- Carries the pad holder of a hand printer on two vertical posts and lets the pad be set sideways.
- Datum: midway between the posts, on the underside of this part's body, where the tongue begins; x to the right.
- Posts: 12 mm, at x = ±31, tapped M5 16 mm deep in their lower ends. They must stand square.
- The pad holder, 52 mm long, has a 60° dovetail groove for a tongue 24 mm wide and 6.5 mm deep. It is centred at x = -7.5 and moves 8 mm each way. An M5 lock screw with a 4 mm brass tip comes from the front, 4 mm below the datum, and ends 5.5 mm short of the centre line.
- Rubber rings, 24 mm across, rest on top round the posts.
- Load: 300 N up from the pad.
- Room: x ±65, 80 mm back.
- 400 a year.

The holder slides across the foot of the left post, so nothing may stand below the tongue. The post screws are therefore sunk from below, in 10 mm counterbores that run up through the tongue. Each post stands in a seat 12 mm wide and 3 mm deep in the top, which keeps it square. With a 13 mm body that leaves 6 mm of metal between screw head and post.

It is milled from 6061-T6 bar, 105 x 40 mm: light, as springs must lift it. The load hardly matters; 300 N between posts 62 mm apart is 4,650 N·mm.

The dovetail runs the full length, open at both ends for the cutter. A notch 21 mm long in its front flank gives the lock screw a flat wall to press on. Its ends stop the 5 mm screw after 8 mm each way, so a loose holder cannot slide off. The part is anodised, with the post seats masked.

The part in CadQuery (millimetres):

```python
"""Pad beam."""

from math import radians, tan
import cadquery as cq

M3, M4, M5, M6, M8 = 3, 4, 5, 6, 8
CLEAR = {M3: 3.4, M4: 4.5, M5: 5.5, M6: 6.6, M8: 9}  # clearance holes
RAM_X = 52
POST_PITCH = 62
POST_D = 12
POSTS = (-POST_PITCH / 2, POST_PITCH / 2)
POST_SEAT = 3
FLANK = tan(radians(30))
PAD_DOVE = (24, 6.5)
BEAM_L, BEAM_W, BEAM_T = 105, 40, 13
PAD_X = 44.5
PAD_NOTCH, PAD_TRAVEL, NOTCH_R = 5.5, 8, 1.5  # the lock screw ends in a notch, whose ends stop the holder
PAD_NOTCH_L = 2 * PAD_TRAVEL + M5
BEAM_SINK_D, BEAM_FLOOR = 10, 9


def dovetail(size):
    """The section of a dovetail, with the neck on the x axis."""
    root, deep = size[0] / 2, size[1]
    neck = root - deep * FLANK
    return [(-neck, 0), (neck, 0), (root, -deep), (-root, -deep)]


def notch(length, wall, depth):
    """A notch along x, open toward -y, whose wall stands so far off the middle. Reliefs keep the wall flat to both ends."""
    relief = (
        cq.Workplane("XY")
        .center(0, -wall - NOTCH_R)
        .slot2D(length + 2 * NOTCH_R, 2 * NOTCH_R)
        .extrude(-depth)
    )
    return cq.Workplane("XY").center(0, -wall - 10).rect(length, 20).extrude(-depth).union(relief)


posts = [(x, 0) for x in POSTS]

beam = (
    cq.Workplane("XY")
    .box(BEAM_L, BEAM_W, BEAM_T, centered=(True, True, False))
    .union(cq.Workplane("YZ").polyline(dovetail(PAD_DOVE)).close().extrude(BEAM_L / 2, both=True))
    .cut(notch(PAD_NOTCH_L, PAD_NOTCH, PAD_DOVE[1]).translate((PAD_X - RAM_X, 0, 0)))
)
beam = (
    beam.faces("<Z")
    .workplane(origin=(0, 0, 0))
    .pushPoints(posts)
    .cboreHole(CLEAR[M5], BEAM_SINK_D, PAD_DOVE[1] + BEAM_T - BEAM_FLOOR)
)
beam = (
    beam.faces(">Z")
    .workplane(origin=(0, 0, 0))
    .pushPoints(posts)
    .circle(POST_D / 2)
    .cutBlind(-POST_SEAT)
)

result = beam
```
